Inside a ball toy an offset weight turns on the upright axis at 50 rpm, close to wires. Shut it in, and catch it in a fall: it can tilt on its clutch and should be stopped within 1.5 mm. Heights are from the ball's lowest point, in mm.

The weight sweeps radius 23.5 from z 49.1 to 54.6. Its screw has a flange 6.4 across up to z 55.4 and a head 4.2 across up to z 56.7. The floor of its room is a lid at z 48.3. Three posts, 4.4 across, come through to z 49.1 on radius 30 at 75°, 150° and 290°, for 2.2 tapping screws.

The part also carries a loudspeaker, 20 across and 4 deep, face at z 63.4, with a 10 mm magnet cup below and terminals towards 200°. It guides a button stem, 3.2 to 3.3 across, at x -31.

Stay inside radius 27 between 190° and 260°, where plugs stand. At 263° a laser, 6 across, reaches in to radius 25.9 above z 54. Upward load in a fall: 30 N. Yearly: 50,000.

A closed drum keeps wires out and catches the weight at once. I mould it in ABS, with a 1.1 mm wall and a 50.8 mm outside diameter. The gaps to the weight are 0.8 mm at the side and 1.1 mm above, inside the 1.5 mm allowed.

Three lugs, 2.1 mm thick, fit over the post ends and hold the 30 N. The weight is heavy on one side and strikes the roof near its edge, so a single screw can take nearly all of it. At 4.6 mm from the drum, 30 N bends the lug's section of 6.8 x 2.1 mm to about 28 MPa; ABS yields at about 40 MPa, so the lug holds.

The screw's head would touch a flat roof, so the roof opens into a chimney with an 8 mm bore. Its top is the speaker's seat at z 59.4, and the magnet cup closes it. A rim 1.2 mm high centres the cup; a 5 mm notch towards 200° lets the terminals through. A small fork on the roof holds the speaker's two wires.

A fourth lug, at x -31, carries the button's guide tube. It rises to z 56, for a guided length of 7.7 mm, and has 0.3 mm of play on the stem. Its mouth is countersunk, so that the stem finds its way in from above.

The part in CadQuery (millimetres):

```python
"""Rotor guard. A drum over the weight; it also carries the speaker and guides the button."""

import math
import cadquery as cq

WALL = 1.7
DRAFT = 0.6
RIB = 1.1
CLEAR_D = 2.4
BOSS_D = 4.4
BOSS_SOCKET = 0.8
LEAD_IN = 0.3
BOX_TOP_Z = 48.3
LUG_D = 6.8
POST_R = 30
POST_ANGLES = (75, 150, 290)
GUARD_R, GUARD_T, GUARD_TOP_Z, GUARD_EDGE, GUARD_LUG_T = 25.4, 1.1, 56.8, 2.5, 2.1
CHIMNEY_BORE, CHIMNEY_RIM_H, CHIMNEY_NOTCH_W = 8, 1.2, 5  # the speaker's seat
BUTTON_X = -31
STEM_D, STEM_PLAY, STEM_GUIDE_Z = 3, 0.3, 56  # the button's stem runs in a tube on the guard
SWITCH_H = 4.3
BOARD_Z = 35.5
BOARD_T = 1.2
BOARD_TOP_Z = BOARD_Z + BOARD_T
BUTTON_Z = BOARD_TOP_Z + SWITCH_H
SOCKETS = {  # bearing on the board; pitch, hole, length, width, height, mated height, the body's offset from the pins
    "speaker": (200, 1.25, 0.5, 4.25, 3.2, 4.2, 5.6, 0.45),  # Molex PicoBlade 53047-0210
}
CLIP_L, CLIP_SLOT, CLIP_H = 2, 0.85, 2.8  # forks that pinch the leads
CLIPS = {"speaker": [((-16.5, -6, GUARD_TOP_Z), 200)]}  # foot and heading
SPEAKER_H = 4  # depth over all
SPEAKER_FLOOR = 14.6  # diameter of the basket's floor
SPEAKER_CUP = 10  # magnet cup diameter
SPEAKER_GAP = 0.3  # between the speaker's face and the shell above it
SPEAKER_PAD_R = (SPEAKER_FLOOR + SPEAKER_CUP) / 4
NECK_Z = 65.4
RECESS_Z = NECK_Z - WALL  # underside of the shell above the speaker
SPEAKER_Z = RECESS_Z - SPEAKER_GAP
SLOPE = math.tan(math.radians(DRAFT))


def polar(radius, angle):
    return radius * math.cos(math.radians(angle)), radius * math.sin(math.radians(angle))


POSTS = [polar(POST_R, angle) for angle in POST_ANGLES]


def post(d, root, end, at=(0, 0)):
    """A drafted boss or core pin from the height root to its free end, where it is d across."""
    height = abs(end - root)
    return cq.Solid.makeCone(d / 2 + height * SLOPE, d / 2, height, cq.Vector(*at, root), cq.Vector(0, 0, end - root))


def block(length, width, root, end, at=(0, 0), turn=0):
    """A drafted rib or pocket, length x width at its free end."""
    height = abs(end - root)
    spread = 2 * height * SLOPE
    plane = cq.Plane(origin=(*at, root), xDir=(*polar(1, turn), 0), normal=(0, 0, math.copysign(1, end - root)))
    return cq.Workplane(plane).rect(length + spread, width + spread).extrude(height, taper=DRAFT)


def pin(d, low, high, at=(0, 0)):
    """A plain pin or hole."""
    return cq.Solid.makeCylinder(d / 2, high - low, cq.Vector(*at, low))


def lead_in(d, mouth, way, at=(0, 0)):
    """The countersink at the mouth of a hole that runs up (1) or down (-1)."""
    return cq.Solid.makeCone(d / 2 + LEAD_IN, d / 2 - LEAD_IN, 2 * LEAD_IN, cq.Vector(*at, mouth), cq.Vector(0, 0, way))


def clip(foot, turn):
    """An upright fork for a pair of wires."""
    at, z = foot[:2], foot[2]
    fork = block(CLIP_L, CLIP_SLOT + 2 * RIB, z, z + CLIP_H, at, turn)
    return fork.cut(block(2 * CLIP_L, CLIP_SLOT, z + CLIP_H, z, at, turn))


def lug(at, reach=12):
    """An ear that reaches so far from a screw toward the ball's axis."""
    angle = math.degrees(math.atan2(at[1], at[0]))
    middle = polar(math.hypot(*at) - reach / 2, angle)
    return (
        cq.Workplane("XY", origin=(*middle, BOX_TOP_Z))
        .slot2D(reach + LUG_D, LUG_D, angle)
        .extrude(GUARD_LUG_T)
    )


def drum(inset):
    """The guard's outer form, so far under its skin."""
    form = cq.Workplane(obj=post(2 * (GUARD_R - inset) - 0.2, BOX_TOP_Z, GUARD_TOP_Z - inset))
    return form.edges(">Z").fillet(GUARD_EDGE - inset)


lug_top, seat = BOX_TOP_Z + GUARD_LUG_T, SPEAKER_Z - SPEAKER_H
stem = STEM_D + 2 * (BOX_TOP_Z - BUTTON_Z) * SLOPE
button = (BUTTON_X, 0)

guard = drum(0)
for at in (*POSTS, button):
    guard = guard.union(lug(at))
guard = guard.cut(drum(GUARD_T))
for at in POSTS:
    guard = guard.cut(pin(BOSS_D + 0.2, BOX_TOP_Z, BOX_TOP_Z + BOSS_SOCKET, at))
    guard = guard.cut(pin(CLEAR_D, BOX_TOP_Z, lug_top, at))
guard = (
    guard.union(post(stem + STEM_PLAY + 2 * RIB + 0.2, lug_top, STEM_GUIDE_Z, button))
    .cut(post(stem + STEM_PLAY, STEM_GUIDE_Z, BOX_TOP_Z, button))
    .cut(lead_in(stem + STEM_PLAY + 0.1, STEM_GUIDE_Z, -1, button))
)
# the speaker's magnet shuts the chimney; a notch in the rim takes its terminals
bearing = SOCKETS["speaker"][0]
guard = (
    guard.union(post(SPEAKER_CUP + 2 * RIB, GUARD_TOP_Z, seat + CHIMNEY_RIM_H))
    .cut(post(CHIMNEY_BORE, BOX_TOP_Z, seat))
    .cut(pin(SPEAKER_CUP + 0.1, seat, SPEAKER_Z))
    .cut(block(4, CHIMNEY_NOTCH_W, SPEAKER_Z, seat, polar(SPEAKER_PAD_R, bearing), bearing))
)
for foot, turn in CLIPS["speaker"]:
    guard = guard.union(clip(foot, turn))

result = guard
```
